Under the rear of a desk top, this upright panel ties two legs together, stiffens the top and hides the user's legs from visitors. One per desk, 5,000 a year.

Datum: inner face of the left leg x = 0, underside of the top z = 0, the panel's user-side face y = 0. The right leg's inner face is at x = 1,400.

Cam bolts with 6.8 mm shanks, 8 mm behind the user-side face, stand out of:
- both legs at z = -87, -279 and -343
- the top at x = 358, 582, 806 and 1,254

Each bolt is caught by a cam, 15 mm across and 12.5 mm deep, centred 24 mm from the joint and turned from the user's side.

It takes up to 900 N spread along its upper edge, and about 220 N on a bolt when the desk is pushed sideways. The router stops at 1,250 mm; longer boards are bored with drills of 118 degree point.

At 1,400 mm the panel is too long for the router, and that decides its thickness. The drill's point adds 4.5 mm to a 12.5 mm cam bore, 17 mm in all. A 16 mm board would be pierced; 19 mm leaves 2 mm on the visitor's side.

It is melamine-faced MDF, sawn to 1,400 x 490 mm. Standing on edge it is a deep beam: with E = 3,000 MPa, 900 N spread along it bends it by less than 0.1 mm.

Ten cam bores open on the user's side, three at each end and four along the top. A 7 mm hole runs into each from the nearest edge, loose round the 6.8 mm shank. It is drilled 18 mm deep to break into the bore, whose wall begins 16.5 mm from the edge, and keeps 4.5 mm of board to the face.

The model, in FreeCAD:

```python
"""Long panel.

The origin is at mid-length, on the user-side face at the upper edge.
x runs toward the left leg: a place x here is 700 - x from that leg's inner face.
"""

from math import radians, tan
import FreeCAD as App
import Part
from FreeCAD import Vector

LENGTH = 1500
BOARD_T = 25
LEG_INSET = 25
PANEL_H = 490
LONG_T = 19  # too long for the router, so its cam bores need room for a drill's point: 19 for 16
LONG_L = LENGTH - 2 * (LEG_INSET + BOARD_T)
CAM_D, CAM_DEPTH, CAM_AXIS, CAM_SET = 15, 12.5, 8, 24
BOLT_HOLE = 7
BOLT_HOLE_L = 18
END_CAMS = (87, 279, 343)
LONG_CAMS = (-554, -106, 118, 342)


def top_cams(xs):
    return [(x, -CAM_SET) for x in xs]


def end_cams(x, side):
    return [(x - side * CAM_SET, -drop) for drop in END_CAMS]


def cam_bores(places):
    """Bores with a drill's point, from the panel's inner face."""
    r = CAM_D / 2
    inward = Vector(0, -1, 0)
    bores = []
    for x, z in places:
        bore = Part.makeCylinder(r, CAM_DEPTH, Vector(x, 0, z), inward)
        point = Part.makeCone(r, 0, r / tan(radians(59)), Vector(x, -CAM_DEPTH, z), inward)
        bores.append(bore.fuse(point))
    return bores


def edge_holes(places, direction):
    """Bolt holes from an edge of the panel into the cam bores."""
    return [Part.makeCylinder(BOLT_HOLE / 2, BOLT_HOLE_L, place, direction) for place in places]


panel = Part.makeBox(LONG_L, LONG_T, PANEL_H, Vector(-LONG_L / 2, -LONG_T, -PANEL_H))

cams = end_cams(LONG_L / 2, 1) + end_cams(-LONG_L / 2, -1) + top_cams(LONG_CAMS)
top_bolts = [Vector(x, -CAM_AXIS, 0) for x in LONG_CAMS]
left_bolts = [Vector(LONG_L / 2, -CAM_AXIS, -drop) for drop in END_CAMS]
right_bolts = [Vector(-LONG_L / 2, -CAM_AXIS, -drop) for drop in END_CAMS]

result = (
    panel.cut(cam_bores(cams))
    .cut(edge_holes(top_bolts, Vector(0, 0, -1)))
    .cut(edge_holes(left_bolts, Vector(-1, 0, 0)))
    .cut(edge_holes(right_bolts, Vector(1, 0, 0)))
)
Part.show(result)
```
